At the rear of a servomotor's rotor a separate journal has to carry the brake, the rear bearing and the encoder; stations run rearward from the end face of the main shaft, which is 37 mm across and has a socket 25 mm wide and 41 mm deep. A 0.5 mm shim lies on that face, then the brake's hub, bored 30 mm, from 0.5 to 30.5 mm with an 8 × 7 × 22 mm key, a 2 mm support washer, and a 25 × 52 × 15 mm bearing from 59.5 to 74.5 mm held by a 1.2 mm retaining ring; the encoder's 1:3 taper, 9.25 mm at its large end, enters the rear face at 78.5 mm and is drawn in by an M5 screw. The brake applies up to 48 N m, hub and encoder must run true, and 5000 a year are wanted.

Everything here must share one axis with the main shaft, so spigot, hub seat, bearing seat and taper are ground in one holding. The piece is turned from C45 bar.

The spigot is 25.03 mm by 40 mm, 0.03 mm tight. In a 37 mm shaft that presses with about 68 MPa, and with a friction of 0.12 it grips with roughly 300 N m, six times the brake's torque. No pin is needed.

The hub's seat is 30.04 mm, so the hub is pressed on and the key has no play to take up. Behind it the diameter drops to 29.6 mm, and the step down to 25.012 mm at 57.5 mm stops the support washer. The retaining ring's groove is 1.3 mm wide and starts at the bearing's rear face. The M5 thread lies at the bottom of the taper, on the axis.

The model, in FreeCAD:

```python
"""Rear journal. Carries the brake's hub, the rear bearing and the encoder. z runs rearward from the motor's flange face; the main shaft's
end face lies at z = 241.5. A spring at the motor's front bearing and the brake both urge the journal rearward, against
the rear bearing, so that the retaining ring's play doesn't enter the brake's gap."""

from math import radians, tan

import FreeCAD as App
import Part
from FreeCAD import Vector

PITCH = {3: 0.5, 3.5: 0.6, 4: 0.7, 5: 0.8, 6: 1, 8: 1.25}
LEAD = 0.5  # lead-in chamfers
REAR_END = 320
REAR_BEARING = (25, 52, 15)
REAR_BEARING_AT = 301
POLE_FACE_AT = 257
BRAKE_GAP = 0.3
ARMATURE_T = 8
SPRING_T = 0.8
SPRING_PRELOAD = 0.4
HUB_FLANGE_T = 5.5
HUB_BORE = 30
ARMATURE_AT = POLE_FACE_AT - BRAKE_GAP - ARMATURE_T
HUB_REST = HUB_FLANGE_T + SPRING_PRELOAD + SPRING_T
HUB_AT, HUB_END, HUB_PRESS = ARMATURE_AT - HUB_REST, 272, 0.04  # pressed against its shims, it grips with over 100 N m
SHIM, BACKING = (30.1, 42, 0.5), (25.1, 35, 2)  # DIN 988; leaves, chosen in steps of 0.05 from the heights of hub, brake body and loaded bearing, set the gap
KEY = (8, 7, 22)
KEY_AT = 258
KEY_DEPTH = 4
BEARING_CLIP = (23.9, 1.2, 1.3)  # DIN 471: groove diameter, ring, groove width
COLLAR_SHAFT_D = 44
RELIEF = 0.2
BEARING_PRESS = 0.012
SHAFT_END = REAR_END
JOURNAL_D, JOURNAL_L, JOURNAL_PRESS = 25, 40, 0.03
JOINT_AT = HUB_AT - SHIM[2]
TAPER_D, TAPER_L, TAPER, ENCODER_THREAD = 9.25, 9.5, 1 / 3, 21  # encoder's standard 1:3 taper


def slope(length, angle):
    return length * tan(radians(angle))


def revolved(*points):
    """A closed half section through (radius, z), revolved about the z axis."""
    outline = [Vector(r, 0, z) for r, z in points]
    face = Part.Face(Part.makePolygon(outline + outline[:1]))
    return face.revolve(Vector(0, 0, 0), Vector(0, 0, 1), 360)


def ring(bore, outside, height, z=0):
    at = Vector(0, 0, z)
    return Part.makeCylinder(outside / 2, height, at).cut(Part.makeCylinder(bore / 2, height, at))


def slot(length, width, depth, x, z):
    """A round-ended slot along z, its floor at x, extruded outward along +x."""
    side, straight = width / 2, (length - width) / 2
    a, b = Vector(x, -side, z - straight), Vector(x, -side, z + straight)
    c, d = Vector(x, side, z + straight), Vector(x, side, z - straight)
    edges = [
        Part.LineSegment(a, b).toShape(),
        Part.Arc(b, Vector(x, 0, z + length / 2), c).toShape(),
        Part.LineSegment(c, d).toShape(),
        Part.Arc(d, Vector(x, 0, z - length / 2), a).toShape(),
    ]
    return Part.Face(Part.Wire(edges)).extrude(Vector(depth, 0, 0))


def tapped(d, thread, spare=3):
    """A tapped hole down from z = 0; it is drilled some pitches deeper and ends in the drill's point."""
    core, deep = (d - PITCH[d]) / 2, thread + spare * PITCH[d]
    end = [(core, -thread), (core, -deep), (0, -deep - slope(core, 20))]
    return revolved((0, 0), (d / 2, 0), (d / 2, -thread), *end)


REAR_CLIP_AT = REAR_BEARING_AT + REAR_BEARING[2]
JOURNAL_STEPS = [
    (JOURNAL_D + JOURNAL_PRESS, JOINT_AT),
    (HUB_BORE + HUB_PRESS, HUB_END),
    (HUB_BORE - 2 * RELIEF, REAR_BEARING_AT - BACKING[2]),
    (REAR_BEARING[0] + BEARING_PRESS, SHAFT_END),
]
JOURNAL_AT = JOINT_AT - JOURNAL_L
TAPER_SEAT = [(TAPER_D / 2, SHAFT_END), ((TAPER_D - TAPER * TAPER_L) / 2, SHAFT_END - TAPER_L)]


def shaft_outline(start, steps):
    """Radius and station from the front to the rear, each step with its lead-in."""
    radii = [0] + [d / 2 for d, _ in steps] + [0]
    points = []
    for before, after, z in zip(radii, radii[1:], [start] + [end for _, end in steps]):
        low, high = sorted((before, after))
        way = 1 if after > before else -1
        shoulder = [(low, z), (high - LEAD, z)] if high - low > 2 * LEAD else [(low, z)]
        points += (shoulder + [(high, z + way * LEAD)])[::way]
    return points


journal = revolved(*shaft_outline(JOURNAL_AT, JOURNAL_STEPS))
journal = journal.cut(ring(BEARING_CLIP[0], COLLAR_SHAFT_D, BEARING_CLIP[2], REAR_CLIP_AT))
journal = journal.cut(slot(KEY[2], KEY[0], KEY[1], HUB_BORE / 2 - KEY_DEPTH, KEY_AT))
journal = journal.cut(tapped(5, ENCODER_THREAD).translated(Vector(0, 0, SHAFT_END)))
journal = journal.cut(revolved((0, SHAFT_END), *TAPER_SEAT, (0, SHAFT_END - TAPER_L)))

result = journal
Part.show(result)
```
